This screw drives the plate of a fruit press: it turns in a fixed right-handed Tr18 x 4 nut, 33 mm long, and travels from where the nut's lower end is 14 mm above the screw's tip to where it is 233 mm above it. The tip bears in a plastic seat dished to 8 mm radius inside a 15 mm bore, and two 5 mm screw points, centred 8.2 mm above the tip and reaching in to 5.4 mm from the axis, must lift the plate by it; at the top a hub with a 13.5 mm bore, 20 mm deep, takes a 5 mm cross pin 12 mm from its mouth, which stays at least 30 mm above the nut. It carries 3 kN of thrust and 8 Nm, at worst 4.5 kN and 12 Nm, among fruit acid and edible oil; 10,000 a year.

Fruit acid calls for stainless steel, and I choose grade 420 in 18 mm bar, so the thread's crest is the bar's own surface. At full reach 233 mm stands below the nut. As a free column on the 13.5 mm root it buckles at 14.8 kN, over three times the worst thrust.

The tip is a 14 mm end collar, 5 mm thick and crowned to 8 mm radius to match the seat. Above it a 10 mm neck, 8 mm wide, takes the two lifting points with 0.4 mm to spare at their ends and 0.7 mm of end play.

The thread is 282 mm long, which keeps the hub 34 mm above the nut at the bottom. Neck and stem are both thinner than the thread's root, so the tool runs out freely at either end. A 60 degree centre hole in the tip supports the slender bar while the thread is cut. The 13.4 mm stem is cross-drilled for the pin.

CAD program (CadQuery, mm):

```python
"""Lead screw."""

from math import radians, sqrt, tan
import cadquery as cq

SCREW_D, LEAD, THREAD_ANGLE = 18, 4, 30
SCREW_ROOT = 13.5
ROOT_W = 1.4  # floor of the groove, with the backlash
TIP_D, TIP_L, CROWN_R = 14, 5, 8  # the plate rocks on the crowned end collar
CENTRE_D, CENTRE_ANGLE = 4, 60  # the lathe's centre hole
NECK_D, NECK_W = 10, 8
THREAD_L = 282
STEM_D, STEM_L = 13.4, 5
HUB_DEPTH = 20
PIN_D = 5
PIN_Z = 12
EDGE = 0.5  # broken edges
THREAD_START = TIP_L + NECK_W
THREAD_END = THREAD_START + THREAD_L
SCREW_L = THREAD_END + STEM_L + HUB_DEPTH
CENTRE_DEPTH = CENTRE_D / 2 / tan(radians(CENTRE_ANGLE / 2))
FLANK = tan(radians(THREAD_ANGLE / 2))


def groove_turn(root_d, depth):
    """One turn of the thread's groove, starting on +X at z = 0; it opens outward if depth is positive."""
    root, mouth, half = root_d / 2, root_d / 2 + depth, ROOT_W / 2
    wide = half + abs(depth) * FLANK
    path = cq.Wire.makeHelix(LEAD, LEAD, root)
    return (
        cq.Workplane("XZ")
        .polyline([(root, -half), (mouth, -wide), (mouth, wide), (root, half)])
        .close()
        .sweep(path, isFrenet=True)
    )


groove = groove_turn(SCREW_ROOT, (SCREW_D - SCREW_ROOT) / 2 + EDGE)
tip, neck, crest, stem = TIP_D / 2, NECK_D / 2, SCREW_D / 2, STEM_D / 2

# end collar, neck, threaded length and stem
screw = (
    cq.Workplane("XZ")
    .polyline([
        (0, CENTRE_DEPTH), (CENTRE_D / 2, 0), (tip, 0), (tip, TIP_L), (neck, TIP_L), (neck, THREAD_START),
        (crest, THREAD_START + crest - neck), (crest, THREAD_END - crest + stem), (stem, THREAD_END),
        (stem, SCREW_L - EDGE), (stem - EDGE, SCREW_L), (0, SCREW_L),
    ])
    .close()
    .revolve(360, (0, 0, 0), (0, 1, 0))
)

# crown
crown = (
    cq.Workplane("XZ")
    .moveTo(0, 0)
    .threePointArc((CROWN_R / sqrt(2), CROWN_R - CROWN_R / sqrt(2)), (CROWN_R, CROWN_R))
    .lineTo(SCREW_D, CROWN_R)
    .lineTo(SCREW_D, CROWN_R + SCREW_L)
    .lineTo(0, CROWN_R + SCREW_L)
    .close()
    .revolve(360, (0, 0, 0), (0, 1, 0))
)
screw = screw.intersect(crown)

thread = (
    cq.Workplane("XY")
    .pushPoints([(0, 0, THREAD_START + z) for z in range(-LEAD, THREAD_L + LEAD, LEAD)])
    .eachpoint(lambda loc: groove.val().moved(loc))
)
screw = screw.cut(thread)

pin = (
    cq.Workplane("YZ", origin=(0, 0, SCREW_L - HUB_DEPTH + PIN_Z))
    .circle(PIN_D / 2)
    .extrude(SCREW_D, both=True)
)

result = screw.cut(pin)
```
